Each front wheel of a robotic mower steers 90 degrees both ways on an upright kingpin, and its 5 mm motor lead, with a 10 mm plug, must pass down through the pin and leave sideways at its foot. Measured up from the foot's lower face, the wheel's arm holds the foot in a 44.1 mm pocket with four M5 screws from below on a 15.5 mm radius; a 25 mm lip seal runs at 14 to 18 mm, two 20 × 37 × 9 mm bearings start at 19 and 32 mm, a gear 7 mm wide at 41.5 mm brings 10 N m at peak, and a 17 mm lip seal runs at 55 to 59 mm. A plastic bush, 11 mm inside and 13 mm outside, is pressed into the top of the bore to guard the lead. The ground, 203 mm below the foot, pushes up with 147 N and sideways with 118 N; the pin works in mud and rain, and 20,000 are needed a year.

The plug, with the bush round its way, sets a 13 mm bore, which leaves a 3.5 mm wall under the bearings, and 3.3 mm in the relief groove at the lower one. The side force bends that section with 118 N × 222 mm = 26 N m. Its section modulus is 597 mm³, so the stress is about 44 MPa, which free-cutting stainless steel carries easily.

It is a stepped round part, so I turn it, with all seats in one chucking so that bearings and seals share an axis. The bearing journal and both seal tracks are ground.

Zinc could protect only the foot: the ground tracks would be bare steel where they stand outside their lips, and would rust there in mud and rain. So the pin is of free-cutting stainless steel 1.4305, which needs no zinc. The arm is of aluminium, which corrodes against wet stainless steel, so the foot is greased before it goes into its pocket. Where the journal meets its shoulder, 19 mm up, the radius that the grinding wheel leaves could keep the lower bearing off its seat, so the wheel runs out into a relief groove 1.5 mm wide and 0.2 mm deep.

The diameters fall from 44 mm at the foot to 25, 20 and 17 mm, so everything goes on from above: the bearings are pressed onto their 20.01 mm journal, and the rest slides. Two flats, 18 mm apart, drive the gear, and a circlip groove above it closes the stack.

An 8 mm slot across one side of the foot lets the lead out into the arm. The 10 mm plug doesn't fit through it, but the slot is open below: the plug comes out under the foot, and the lead is laid into the slot before the arm is screwed on. The lead twists beside the edge where the slot's roof meets the bore whenever the wheel steers, and would chafe on a sharp one, so that edge is rounded to 1 mm. The four M5 threads go right through the foot.

The model, in FreeCAD:

```python
"""Kingpin, of stainless steel 1.4305. z is the height over the ground; the foot's lower face lies at z = 203."""

import math
import FreeCAD as App
import Part
from FreeCAD import Vector


def ring_of(radius, count, start=0):
    return [(radius * math.cos(a), radius * math.sin(a)) for a in (math.radians(start + 360 * k / count) for k in range(count))]


BEAM_Z = 217
GEAR_Z = 244.5
GEAR_W = 7
KING_BEARING, KING_BEARING_Z, KING_SEAL_D = (20, 37, 9), (222, 235), 25  # 7904, back to back: their lines of load meet the axis 26 apart
KING_JOURNAL = KING_BEARING[0] + 0.01
KING_FOOT, KING_FOOT_Z, KING_SCREWS, KING_BORE, KING_TOP, KING_FLATS = 44, 203, ring_of(15.5, 4, 45), 13, 263.5, 18
KING_NECK = 17
KING_NECK_Z = 254.5


def pin(d, at, z0, z1):
    """A cylinder of diameter d from z0 up to z1."""
    return Part.makeCylinder(d / 2, z1 - z0, Vector(*at, z0))


def pins(d, places, z0, z1):
    return [pin(d, at, z0, z1) for at in places]


def slab(x0, x1, y0, y1, z0, z1):
    return Part.makeBox(x1 - x0, y1 - y0, z1 - z0, Vector(x0, y0, z0))


def turned(profile):
    """A profile of (radius, z) points, revolved about z."""
    points = [Vector(r, 0, z) for r, z in profile]
    face = Part.Face(Part.makePolygon(points + points[:1]))
    return face.revolve(Vector(0, 0, 0), Vector(0, 0, 1), 360)


def roof(d, z, r):
    """A round plate from z up to z + r; the lower edge of its hole of diameter d has the radius r."""
    hole, slant = d / 2, r * (1 - math.sqrt(0.5))
    corners = [Vector(hole + r, 0, z), Vector(40, 0, z), Vector(40, 0, z + r), Vector(hole, 0, z + r)]
    edges = [Part.LineSegment(a, b).toShape() for a, b in zip(corners, corners[1:])]
    edges.append(Part.Arc(corners[3], Vector(hole + slant, 0, z + slant), corners[0]).toShape())
    return Part.Face(Part.Wire(edges)).revolve(Vector(0, 0, 0), Vector(0, 0, 1), 360)


CLIP_Z, KING_GROOVE, KING_SLOT = GEAR_Z + GEAR_W, (19, 1.3), 8
KING_RELIEF = (1.5, 0.2)  # width and depth of the groove that the grinding wheel runs out into
SLOT_ROUND = 1  # radius where the slot's roof meets the bore, beside the cable
KING_PROFILE = [(KING_FOOT / 2 - 0.5, KING_FOOT_Z), (KING_FOOT / 2, KING_FOOT_Z + 0.5), (KING_FOOT / 2, BEAM_Z - 2.5), (KING_FOOT / 2 - 1.5, BEAM_Z - 1), (KING_SEAL_D / 2, BEAM_Z - 1),
                (KING_SEAL_D / 2, KING_BEARING_Z[0] - 0.5), (KING_SEAL_D / 2 - 0.5, KING_BEARING_Z[0]), (KING_JOURNAL / 2 - KING_RELIEF[1], KING_BEARING_Z[0]),
                (KING_JOURNAL / 2 - KING_RELIEF[1], KING_BEARING_Z[0] + KING_RELIEF[0]), (KING_JOURNAL / 2, KING_BEARING_Z[0] + KING_RELIEF[0]), (KING_JOURNAL / 2, KING_NECK_Z - 0.5), (9.5, KING_NECK_Z),
                (KING_NECK / 2, KING_NECK_Z), (KING_NECK / 2, KING_TOP - 1), (KING_NECK / 2 - 0.6, KING_TOP)]


def make_kingpin():
    kingpin = turned([(KING_BORE / 2, KING_FOOT_Z), *KING_PROFILE, (KING_BORE / 2, KING_TOP)])
    kingpin = kingpin.cut(pin(22, (0, 0), CLIP_Z, CLIP_Z + KING_GROOVE[1]).cut(pin(KING_GROOVE[0], (0, 0), CLIP_Z, KING_TOP)))  # for a circlip DIN 471
    kingpin = kingpin.cut([slab(-12, 12, *sorted((s * KING_FLATS / 2, s * 12)), GEAR_Z - 0.2, KING_TOP) for s in (1, -1)])
    way = slab(-30, 0, -KING_SLOT / 2, KING_SLOT / 2, KING_FOOT_Z, KING_FOOT_Z + KING_SLOT + SLOT_ROUND)
    kingpin = kingpin.cut(way.cut(roof(KING_BORE - 0.04, KING_FOOT_Z + KING_SLOT, SLOT_ROUND)))  # the cable's way into the arm; the round starts just inside the bore, for a clean cut
    kingpin = kingpin.cut(pins(5, KING_SCREWS, KING_FOOT_Z, BEAM_Z - 1))
    return kingpin.removeSplitter()


result = make_kingpin()
Part.show(result)
```
